A toothed belt wheel turns on two ball bearings, each 5 x 11 x 5 mm with an inner ring 6.9 mm across, and this pin joins them to an aluminium carrier. Taking the carrier's mounting face as zero, its 4.5 mm reamed hole runs from 0 to 10 mm, the top 0.5 mm of it flared as a lead-in, the bearings stack from 10 to 20 mm, and the belt pulls sideways with 160 N at 15 mm; nothing may stand out below zero, and the bearings must not creep off. Make 900 a year for indoor use.

The pin is a short cantilever that must also keep two bearings together. It is turned from 303 stainless bar in one chucking and parted off, so all its diameters run true to each other.

The foot is 4.53 mm, a 0.03 mm press in the carrier, and smaller than the bearings' bore, so the pin can be pushed through them first. It stops 1 mm short of the mounting face, and a 0.5 mm chamfer starts it in the hole. The journal is 5.005 mm over 10 mm, a light press for both inner rings. A 6.8 x 2 mm head traps them against the carrier and stays clear of the outer rings.

The weakest section is the foot where it enters the hole, 5.5 mm below the belt's middle: 32 x 160 x 5.5/(π x 4.53³) = 96 MPa, well under the steel's yield of about 240.

The part in FreeCAD (millimetres):

```python
"""Idler pin."""

import FreeCAD as App
import Part
from FreeCAD import Vector

LEAD_IN = 0.5
JOURNAL_PRESS = 0.005
PIN_PRESS = 0.03


def size(ends):
    return ends[1] - ends[0]


IDLER_BEARING, IDLER_SEAT, PIN_D, PIN_HEAD = (5, 11, 5), 10, 4.5, (6.8, 2)  # 685
PIN_FOOT = 1


def disc(d, zs):
    return Part.makeCylinder(d / 2, size(zs), Vector(0, 0, zs[0]))


top = IDLER_SEAT + 2 * IDLER_BEARING[2]
pin = disc(PIN_D + PIN_PRESS, (PIN_FOOT, IDLER_SEAT))
pin = pin.fuse(disc(IDLER_BEARING[0] + JOURNAL_PRESS, (IDLER_SEAT, top)))
pin = pin.fuse(disc(PIN_HEAD[0], (top, top + PIN_HEAD[1]))).removeSplitter()
foot_edges = [e for e in pin.Edges if abs(e.CenterOfMass.z - PIN_FOOT) < 1e-4]
pin = pin.makeChamfer(LEAD_IN, foot_edges)

result = pin
Part.show(result)
```
